Dealers screw their own computer, up to 196 x 180 mm and 5 kg, to this part on the bench and then put both into a cabinet from behind. From the computer's centre, the upright tray inside has M4 threads 87 mm to each side and 94.5 mm up and down, and two 5 mm pins 73 mm to each side and 94.5 mm up. A window in the tray, 150 x 124 mm, lies behind the centre. The way in is 230 mm wide and reaches from 104 mm below to 144 mm above the centre; an 80 mm wide circuit board with its leads begins 97 mm above it. VESA 75 and 100 must both fit. 300 a year.

One person has to hold 5 kg and start four screws, so the carrier hangs on the tray's pins first. Its 5.3 mm holes slip over them, and each pin bears 25 N. The pins are plain, so they don't keep the top from tipping out: a centre of mass 40 mm in front of the carrier pulls there with 50 x 40 / 197 = 10 N, about as much as friction may hold. One hand must press the top against the tray until an upper screw is in. The four screws sit 94.5 mm up and down, where their heads just clear a 180 mm high computer and stay in sight.

That sets the outline at 196 x 201 mm, with 17 mm to spare on each side of the way in. A gap in the top edge, 128 mm wide and 12 mm deep, keeps clear of the board and its leads. Between the arms the web narrows to 124 mm, and a 64 mm hole lets air to the computer's back.

Flat 2 mm aluminium is enough. Both VESA patterns have 4.5 mm holes, and their screw heads sink into the tray's window. It is laser cut and tumbled, so no edge cuts a hand.

CAD program (CadQuery, mm):

```python
"""Computer carrier, drawn flat: the origin is at the computer's centre, y points up in the cabinet, and z = 0 lies on the tray."""

import cadquery as cq

FRAME_T = 2
SHEET_CORNER = 3
CARRIER, CARRIER_WAIST, CARRIER_ARM, CARRIER_VENT = (196, 201), 124, 26, 64  # width and height, width of its web, height of its arms (the upper ones rise 12 more beside the gap), air hole
CARRIER_SCREW_AT, CARRIER_PIN_Y = (87, 94.5), 73  # its four screws and two pins lie clear of the computer, in sight from the way in
CARRIER_NOTCH = (128, 12)  # width and depth of the gap in its top edge, round the board and its leads
PILOT_PIN_HOLE = 5.3
CLEAR = {4: 4.5, 5: 5.5, 6: 6.6}

CARRIER_SCREWS = [(sx * CARRIER_SCREW_AT[0], sy * CARRIER_SCREW_AT[1]) for sx in (-1, 1) for sy in (-1, 1)]
CARRIER_PINS = [(s * CARRIER_PIN_Y, CARRIER_SCREW_AT[1]) for s in (-1, 1)]
VESA_HOLES = [(sx * a / 2, sy * a / 2) for a in (75, 100) for sx in (-1, 1) for sy in (-1, 1)]  # VESA 75 and 100: clearance for M4 screws into the buyer's computer


def carrier_outline():
    (x, y), web, notch = (size / 2 for size in CARRIER), CARRIER_WAIST / 2, CARRIER_NOTCH[0] / 2
    half = [(x, -y), (x, CARRIER_ARM - y), (web, CARRIER_ARM - y), (web, y - CARRIER_NOTCH[1] - CARRIER_ARM), (x, y - CARRIER_NOTCH[1] - CARRIER_ARM), (x, y), (notch, y), (notch, y - CARRIER_NOTCH[1])]
    return half + [(-a, b) for a, b in half[::-1]]


result = (
    cq.Workplane("XY")
    .polyline(carrier_outline())
    .close()
    .extrude(FRAME_T)
    .edges("|Z")
    .fillet(SHEET_CORNER)
    .faces(">Z")
    .workplane(origin=(0, 0, 0))
    .pushPoints([(0, 0)])
    .hole(CARRIER_VENT)
    .pushPoints(VESA_HOLES + CARRIER_SCREWS)
    .hole(CLEAR[4])
    .pushPoints(CARRIER_PINS)
    .hole(PILOT_PIN_HOLE)
)
```
